- Job: gather the rinse water under a wafer dryer's bowl, and hold back enough to keep a resistivity cell covered.
- Datum: the bowl's axis, which falls 10° to the rear, and the inner face of the bowl's rear plate.
- Bowl: 306 mm outside. Slots 40 mm wide in its underside lie 0 to 12 and 122 to 242 mm forward.
- The rear plate closes the trough's back. Its 28.5 mm outlet is centred 166 mm below the axis. Another plate closes the front, 252 mm forward.
- Cell, 8 mm thick, through the right wall: 17 mm forward, 190.5 below the axis.
- Level switch, 8 mm thick, same wall: 110 mm forward, 164 below.
- Both sit in 20 mm bosses.
- A cradle bar passes 207.5 mm below the axis.
- Deionized water, up to 8 l/min and 70 °C; 0.12 bar if the drain blocks. No rust or ions.
- 120 a year.

The outlet's lower edge, 180 mm below the axis, acts as a weir, so the floor has to lie deeper than that. The inside floor is at 203 mm, and the cradle bar still clears the underside by 2.5 mm. With the 10° fall, the water held back is a wedge 23 mm deep and 129 mm long: ½ × 23 × 129 × 44 mm = 65 ml. The cell's top stays 3 mm under the surface.

The trough is one U of 2 mm 316L sheet, laser-cut, bent twice and electropolished after welding. No weld runs along the floor, and the 2 mm inside radii rinse clean. The inside is 44 mm wide, 2 mm more than the slots on each side. 

Two 12 mm holes pass the sensors. At 0.12 bar the floor sees 0.012 × 44²/8 ÷ (2²/6) = 4 MPa, so 2 mm is ample.

The part in OpenSCAD (millimetres):

```openscad
// Drain trough. The origin lies on the bowl's axis, 322 in front of the rear plate's inner face.
// Seen from the front, x runs to the right, y up and z forward along the axis.

$fn = 96;

SHEET = 2;
BOWL_R = 150;
BOWL_WALL = 3;
BOWL_OUT = BOWL_R + BOWL_WALL;
REAR_PLATE_Z = -322;
TROUGH_W = 48;
TROUGH_V = -205;
TROUGH_Z = -70;
BOSS_HOLE = 12;
// in true height, with the bowl tilted, the cell's top lies 3 under the weir, and the level switch 35 over it
CELL_AT = [-190.5, -305];
LEVEL_AT = [-164, -212];
EPS = 0.01;

lip = -sqrt(pow(BOWL_OUT, 2) - pow(TROUGH_W / 2 - SHEET, 2));

// A filled section, square at the top, with its two bottom corners rounded.
module cup(width, bottom, top, r) {
    hull() {
        for (side = [-1, 1])
            translate([side * (width / 2 - r), bottom + r])
                circle(r);
        translate([-width / 2, bottom + r])
            square([width, top - bottom - r]);
    }
}

// The section of the folded sheet; inside radius one thickness.
module folded() {
    difference() {
        cup(TROUGH_W, TROUGH_V, lip, 2 * SHEET);
        cup(TROUGH_W - 2 * SHEET, TROUGH_V + SHEET, lip + EPS, SHEET);
    }
}

difference() {
    translate([0, 0, REAR_PLATE_Z])
        linear_extrude(TROUGH_Z - REAR_PLATE_Z)
            folded();

    // Boss holes, through the right wall only
    for (p = [CELL_AT, LEVEL_AT])
        translate([0, p[0], p[1]])
            rotate([0, 90, 0])
                cylinder(d = BOSS_HOLE, h = TROUGH_W);
}
```
